The faceplate of a submerged rotary table carries spark current, and its steel spindle must not. This part separates the two and centres one on the other, so that the face can run true within 0.005 mm.

Lengths run back from the spindle's front face. The spindle is 56 mm across for 8 mm, and a seal sleeve begins at 9 mm. The faceplate has a bore of 68 mm, 5 mm deep. Both parts press only on the ring between 26 and 56 mm, with 20 kN from eight M5 screws on 38 mm, each in an insulating sleeve of 6.9 mm. Two 6 mm ceramic dowels pass on 46 mm, at 22.5 and 157.5 degrees. Seals with 70 mm lips are pushed over it in assembly. It passes 33.8 N m and stands in water or oil; 200 a year.

A plastic that swells in water would move the work face, so the cup is PPS with 40% glass, which takes up almost none. It is turned, with both pilots and the seat in one chucking, then drilled.

The floor is 4 mm thick. Less its holes, the clamped ring has about 1,560 mm², so 20 kN presses it with 13 MPa, which is low for this material. At a friction of 0.1 and 21 mm mean radius the clamping passes 42 N m, so the cup needs no teeth or keys.

Both pilots are 0.03 mm tight, 68.03 mm outside and 55.97 mm inside, because any play would show as run-out. The rim is 6 mm thick and 10 mm long overall. It stands 5 mm out of the faceplate's bore and so lengthens the path for leakage current. At 68 mm it still lets the seals pass. The dowel holes are 6.2 mm, so the dowels don't disturb the centring.

The part in CadQuery (millimetres):

```python
"""Insulating cup. Its axis is Y, which runs back. The origin is in the cup's front face, 4 mm ahead of the spindle's front face."""

import cadquery as cq

LEAD_IN = 0.5

HALF_STEP = 22.5  # between the holes of a circle of eight
PLATE_PCD = 38
CUP_D, CUP_BORE, CUP_FLOOR, CUP_L, CUP_GRIP = 68, 56, 4, 10, 0.03  # tight on both pilots; the lip seals pass over it
BUSH_D = 7
PIN_PCD = 46
PIN_ANGLES = (HALF_STEP, 180 - HALF_STEP)
PIN_CLEAR = 6.2

outer_r = (CUP_D + CUP_GRIP) / 2
bore_r = (CUP_BORE - CUP_GRIP) / 2

# Half the section, with a lead-in on every proud corner
cup = (
    cq.Workplane("XY")
    .polyline(
        [
            (0, 0),
            (outer_r - LEAD_IN, 0),
            (outer_r, LEAD_IN),
            (outer_r, CUP_L - LEAD_IN),
            (outer_r - LEAD_IN, CUP_L),
            (bore_r + LEAD_IN, CUP_L),
            (bore_r, CUP_L - LEAD_IN),
            (bore_r, CUP_FLOOR),
            (0, CUP_FLOOR),
        ]
    )
    .close()
    .revolve(360, (0, 0), (0, 1))
)

# Holes through the floor for the plate screws' bushes and the pins
holes = (
    cq.Workplane("XZ")
    .polarArray(PLATE_PCD / 2, 0, 360, 8)
    .circle(BUSH_D / 2)
    .extrude(-CUP_FLOOR)
)
pin_holes = (
    cq.Workplane("XZ")
    .polarArray(PIN_PCD / 2, PIN_ANGLES[0], PIN_ANGLES[1] - PIN_ANGLES[0], 2)
    .circle(PIN_CLEAR / 2)
    .extrude(-CUP_FLOOR)
)

result = cup.cut(holes).cut(pin_holes)
```
